- Guides a locating pin where it rises through a work table to hold a cloth jig for loading.
- Table: 4 mm stainless steel with a reamed 12 mm hole.
- Pin: steel, 7.95 mm. It travels 10 mm, from 1 mm below the table's top face to 9 mm above.
- The jig, a 1 mm plate where the pin enters it, slides 0.25 mm above the table, so nothing may stand proud of the top face.
- Room below the table: 14 mm from the pin's axis to a bracket, and 27 mm down to the pin's drive plate at its highest.
- Worst side load: 2,700 N, if the jig's drive pushes against the raised pin.
- Lint about; oil would mark the cloth.
- 5 a year.

Four millimetres of table is a short guide for an 8 mm pin, so the bush continues below. An 18 mm flange, 8 long, seats against the underside, which makes the bore 11.8 long in all. At 2,700 N the mean pressure is 2,700 / (8 x 11.8) = 29 MPa. The load acts above the bush, so its upper edge sees about 4.5 times that, or 130 MPa, which phosphor bronze still bears. It also runs against the steel pin with very little grease.

The bush is turned from bar in one chucking. Its 12.05 mm spigot presses into the 12 mm hole from below, led in by a small chamfer, and ends 0.2 mm under the table's top face. The bore is turned to 8.05 because pressing closes it to about 8.00 inside the table, which leaves the pin 0.05 of play there.

The model, in CadQuery:

```python
"""Pin bush, upright as fitted. Z = 0 is the table's underside, 4 below its top face."""

import cadquery as cq

TABLE_T = 4
PIN_D = 8
BUSH_D = 12
BUSH_PRESS = 0.05
BUSH_FLANGE = 18


def turned(*points):
    """A profile of (diameter, z), revolved about Z."""
    return (
        cq.Workplane("XZ")
        .polyline([(d / 2, z) for d, z in points])
        .close()
        .revolve(360, (0, 0), (0, 1))
    )


d, inside, top = BUSH_D + BUSH_PRESS, PIN_D + BUSH_PRESS, TABLE_T - 0.2  # inside the table, pressing closes the bore to about PIN_D, 0.05 over the pin
result = turned((inside, -8), (BUSH_FLANGE, -8), (BUSH_FLANGE, 0), (d, 0), (d, top - 0.5), (d - 0.6, top), (inside, top))
```
